Water at 0.8 MPa enters a robot's monitor from below, through a steel pipe of 48.3 × 2.6 mm, and this flange joins the two. The monitor's round end face is 110 mm across and holds an O-ring of 50 mm bore and 3 mm cord in a recess. Four M6 × 35 screws sit at ±42 and ±24 mm from the pipe's axis. Beyond this flange they cross a 14 mm cap and enter aluminium threads 13 mm deep. The pipe is of stainless steel. Output is 40 a year.

On the O-ring's outer diameter of 56 mm the pressure pushes with 0.8 × 2,463 = 2.0 kN, or about 0.5 kN a screw. That is light for M6, so the flange can be thin.

It is turned from 304, which welds to the pipe, and drilled with four 6.6 mm holes. At 12 mm thick it leaves the screws 35 − 14 − 12 = 9 mm in the aluminium, one and a half diameters. The outside is 110 mm, like the face it meets; the screws' heads just fit within that edge.

The face is flat from the 43 mm bore outward, so the O-ring seals on plain turned metal. The pipe sits in a 48.7 mm socket that ends 4 mm behind the face, which keeps the weld's heat and spatter away from the seal.

CAD program (FreeCAD, mm):

```python
"""Swivel flange, drawn upside down: the face that meets the monitor is z = 0, and the pipe enters from +Z."""

import FreeCAD as App
import Part
from FreeCAD import Vector

SIDES = (-1, 1)
CLEAR = {3: 3.4, 4: 4.5, 5: 5.5, 6: 6.6, 8: 9, 10: 11, 12: 13.5, 16: 18}
PIPE_DN40 = (48.3, 2.6)
SWIVEL_R = 55
SWIVEL_BOLTS = (84, 48)


def section(points):
    """The half section (radius, z) of a turned piece."""
    corners = [Vector(r, 0, z) for r, z in points]
    return Part.Face(Part.makePolygon(corners + corners[:1]))


def grid(size):
    return [(u * size[0] / 2, v * size[1] / 2) for u in SIDES for v in SIDES]


SOCKET = 4  # a pipe ends so far behind the face of its flange
SWIVEL_FLANGE_T = 12


def flange_section(outside, thickness, pipe):
    """A socket-weld flange with its face on z = 0."""
    bore = round(pipe[0] - 2 * pipe[1]) / 2
    rim = outside / 2
    socket = pipe[0] / 2 + 0.2
    return [(bore, 0),
            (rim - 1, 0), (rim, 1),
            (rim, thickness - 1), (rim - 1, thickness),
            (socket + 0.5, thickness), (socket, thickness - 0.5),
            (socket, SOCKET), (bore, SOCKET)]


def turned(profile, holes, screw):
    """A turned piece, with clearance holes for screws along its axis."""
    part = section(profile).revolve(Vector(0, 0, 0), Vector(0, 0, 1), 360)
    bottom = min(z for r, z in profile)
    top = max(z for r, z in profile)
    drills = [Part.makeCylinder(CLEAR[screw] / 2, top - bottom + 2, Vector(x, y, bottom - 1)) for x, y in holes]
    return part.cut(drills)


result = turned(flange_section(2 * SWIVEL_R, SWIVEL_FLANGE_T, PIPE_DN40), grid(SWIVEL_BOLTS), 6)
Part.show(result)
```
